Axle for a guide roller at the top of a forklift mast rail; 600 a year.

Setting: the rail is a channel with a 16 mm web and a track 109 mm wide. The next mast stage slides inside it and leans on the roller.

The axle must
- carry a bearing of 45 mm bore, 88.4 mm outside and 21 mm width, whose inner ring is 62 mm outside;
- hold the bearing's near face 7 mm from the web, with its axis 8 mm aft of the rail's centreline;
- take 5.4 kN, always aft;
- take an M6 screw in its free end, for a pad that retains the bearing;
- go in after the next stage, from the open top of the rail, and come out again for service. Tools reach it only from the web's back, where nothing may stand proud.

Because it goes in last, the axle can't be welded; two countersunk M10 screws through the web hold it. It is turned from C45 bar and parted off, then drilled and tapped in a jig and blackened.

A 56 mm shoulder, 7 mm thick, sets the bearing's distance and touches only the 62 mm inner ring. The 45 mm seat is 21 mm long, flush with the bearing.

The two M10 threads lie on the rail's centreline, so they are 8 mm ahead of the axle's own axis. That helps: the load tips the axle about the shoulder's aft edge, 36 mm from the screws. They share 5.4 × 17.5 / 36 = 2.6 kN of pull. They stand 25 mm apart, which leaves about 7 mm of steel between them and the pad's M6 thread. That thread is 16 mm deep.

The part in build123d (millimetres):

```python
"""Head stub. Drops into the rail with its roller once the next stage is in, and keeps that stage captive"""

import math
from build123d import *

ROLLER_W = 21
STUB_SHOULDER = 7
HEAD_STUB_D = 45
HEAD_ROLLER_DX = 8
HEAD_STUB_SCREWS = [(0, -12.5), (0, 12.5)]
PITCH = {3: 0.5, 4: 0.7, 5: 0.8, 6: 1, 8: 1.25, 10: 1.5, 12: 1.75, 16: 2}
UP, DOWN, AFT, FORE, FAR, NEAR = (Vector(v) for v in [(0, 0, 1), (0, 0, -1), (1, 0, 0), (-1, 0, 0), (0, 1, 0), (0, -1, 0)])
CUT = Mode.SUBTRACT


def polygon(corners):
    """A face through corners (x, y) or (x, y, radius)."""
    points, runs = [Vector(*c[:2]) for c in corners], []
    for k, (corner, p) in enumerate(zip(corners, points)):
        radius = corner[2] if len(corner) > 2 else 0
        a, b = (points[k - 1] - p).normalized(), (points[(k + 1) % len(points)] - p).normalized()
        half = math.radians(a.get_angle(b)) / 2
        back = radius / math.tan(half)
        crest = p + (a + b).normalized() * (radius / math.sin(half) - radius) if radius else None
        runs.append((p + a * back, crest, p + b * back))
    edges = []
    for (start, crest, end), following in zip(runs, runs[1:] + runs[:1]):
        if crest is not None:
            edges.append(Edge.make_three_point_arc(start, crest, end))
        edges.append(Edge.make_line(end, following[0]))
    face = Face(Wire(edges))
    return face if face.normal_at().Z > 0 else -face


def shifted(points, dx, dy=0):
    return [(x + dx, y + dy) for x, y in points]


def at_z(z, points):
    return [(x, y, z) for x, y in points]


def bosses(d, starts, way, length, mode=Mode.ADD):
    with Locations(*[Plane(start, z_dir=way) for start in starts]):
        Cylinder(d / 2, length, align=(Align.CENTER, Align.CENTER, Align.MIN), mode=mode)


def bores(d, starts, way, depth):
    bosses(d, starts, way, depth, CUT)


def cones(d, starts, way, depth):
    with Locations(*[Plane(start, z_dir=way) for start in starts]):
        Cone(d / 2, 0, depth, align=(Align.CENTER, Align.CENTER, Align.MIN), mode=CUT)


def tapped(size, starts, way, depth):
    """Blind threads, drilled three pitches deeper."""
    core, drilled = size - PITCH[size], depth + 3 * PITCH[size]
    bores(size, starts, way, depth)
    bores(core, starts, way, drilled)
    cones(core, [Vector(start) + way * drilled for start in starts], way, 0.3 * core)


def turned(profile, mode=Mode.ADD):
    """A body of revolution about z, from corners (radius, z)."""
    revolve(Plane.XZ * polygon(profile), Axis.Z, mode=mode)


STUB_L = STUB_SHOULDER + ROLLER_W
STUB_THREAD = 16
PAD_SCREW = 6
HEAD_SHOULDER_D = 56

shoulder, seat = HEAD_SHOULDER_D / 2, HEAD_STUB_D / 2
with BuildPart() as part:
    turned([(0, 0), (shoulder, 0), (shoulder, STUB_SHOULDER), (seat, STUB_SHOULDER), (seat, STUB_L - 1), (seat - 1, STUB_L),
            (0, STUB_L)])
    tapped(PAD_SCREW, [(0, 0, STUB_L)], DOWN, STUB_THREAD)
    bores(10, at_z(0, shifted(HEAD_STUB_SCREWS, -HEAD_ROLLER_DX)), UP, STUB_L)

result = part.part
```
